We need 1,500 housings a year for the cable socket of a vacuum pump. Each holds a ceramic seal and takes a push-pull plug. Depths count from the sealing face toward the plug.

- **Gasket:** copper, 21.25 x 16 x 2 mm. CF16 knife: 18.3 mm across, tip 0.65 mm deep, outer flank 20°. The facing knife is alike; the two sealing faces are 0.3 mm apart, and the knife tips 1.6 mm.
- **Bolt ring:** slides on from the plug's end; 21.4 mm bore to 4.5 mm, then 19.1 mm to 7.5 mm.
- **Seal:** a thin metal cup, 13.9 mm across, from 1.2 to 8 mm, then an 11.1 mm neck to 10.5 mm. It is sealed in from the front.
- **Interlock tube:** 14.04 mm foot from 22 to 26 mm, to be held tight and earthed. The rest is 12 mm across and ends at 39.5 mm, 1 mm inside the mouth.
- **Plug:** 16 mm bore down to 26 mm; claws in a 17 mm groove from 35 to 37 mm.
- **Cable:** 50 N sideways at the mouth.
- **Bake:** 350 °C, unplugged.
- **Shop:** no face-grooving tool.

One turned piece of 304 carries the gasket's knife at one end and the plug's socket at the other. The head is 21.3 mm across, so the outer flank of the knife is open at the rim and needs no face-grooving tool.

From the front, a 14 mm bore takes the seal's cup down to a step at 8 mm. The cup's rim is then level with the floor inside the knife, where the weld is easy to reach. A 12 mm throat clears the cup's neck by 0.45 mm.

From the back, the 16 mm plug bore narrows to 14 mm for the last 4 mm. The interlock tube's foot passes the plug's bore freely and presses only into this seat, against the throat's edge.

The sleeve is 19 mm outside, which leaves walls of 1.5 mm, and 1 mm at the claw groove. It stands 33 mm out of the bolt ring. A 50 N pull bends it with 1.65 N·m there, or about 3.5 MPa.

The model, in CadQuery:

```python
"""Feedthrough housing."""

from math import radians, tan
import cadquery as cq

# CF16
RECESS_D, KNIFE_D, TUBE_D, SEAT, LEAD = 21.4, 18.3, 19, 4.5, 0.1
KNIFE_TIP, KNIFE_FLOOR, KNIFE_BACK, KNIFE_ANGLE = 0.65, 1.2, 0.2, 20
LEAD_L = 2  # the taper that leads a bolt ring onto its insert
EDGE = 0.3
SEAT_PLAY = 0.1
SLEEVE_END = 40.5
SOCKET_D = 16
SOCKET_FLOOR, THROAT_D = 22, 12
LATCH_D, LATCH_W, LATCH_AT = 17, 2, 35  # groove for the plug's claws
CONTACT_SEAT = 14
CONTACT_FOOT = 4
SEAL_D = 14
SEAL_SEAT = 8


def knife_line():
    """The knife's profile as (r, z), from the bolt ring's bore over the knife edge to the floor."""
    root = KNIFE_TIP + (RECESS_D - KNIFE_D) / 2 * tan(radians(KNIFE_ANGLE))
    return [(RECESS_D / 2, -root), (KNIFE_D / 2, -KNIFE_TIP), (KNIFE_D / 2 - KNIFE_BACK, -KNIFE_FLOOR)]


def barrel(d, z0, z1):
    return cq.Workplane("XY", origin=(0, 0, z0)).circle(d / 2).extrude(z1 - z0)


def turned(points):
    return cq.Workplane("XZ").polyline(points).close().revolve(360, (0, 0, 0), (0, 1, 0))


def knife_recess():
    return turned([(0, 0), (0, -KNIFE_FLOOR), *reversed(knife_line()), (RECESS_D / 2, 0)])


def knife_insert(length):
    """A head with the knife edge, and the sleeve behind it; the sealing face is z = 0, and depths run toward -Z."""
    head = (RECESS_D - SEAT_PLAY) / 2
    return turned([
        (0, 0),
        (head, 0),
        (head, -SEAT + LEAD_L),
        (head - LEAD, -SEAT),
        (TUBE_D / 2, -SEAT),
        (TUBE_D / 2, -length),
        (0, -length),
    ]).cut(knife_recess())


result = (
    knife_insert(SLEEVE_END)
    .cut(barrel(THROAT_D, -SLEEVE_END, 0))
    .cut(barrel(SEAL_D, -SEAL_SEAT, 0))
    .cut(barrel(CONTACT_SEAT, -SLEEVE_END, -SOCKET_FLOOR))
    .cut(barrel(SOCKET_D, -SLEEVE_END, -SOCKET_FLOOR - CONTACT_FOOT))
    .cut(barrel(LATCH_D, -LATCH_AT - LATCH_W, -LATCH_AT))
    .faces("<Z").edges().chamfer(EDGE)
)
```
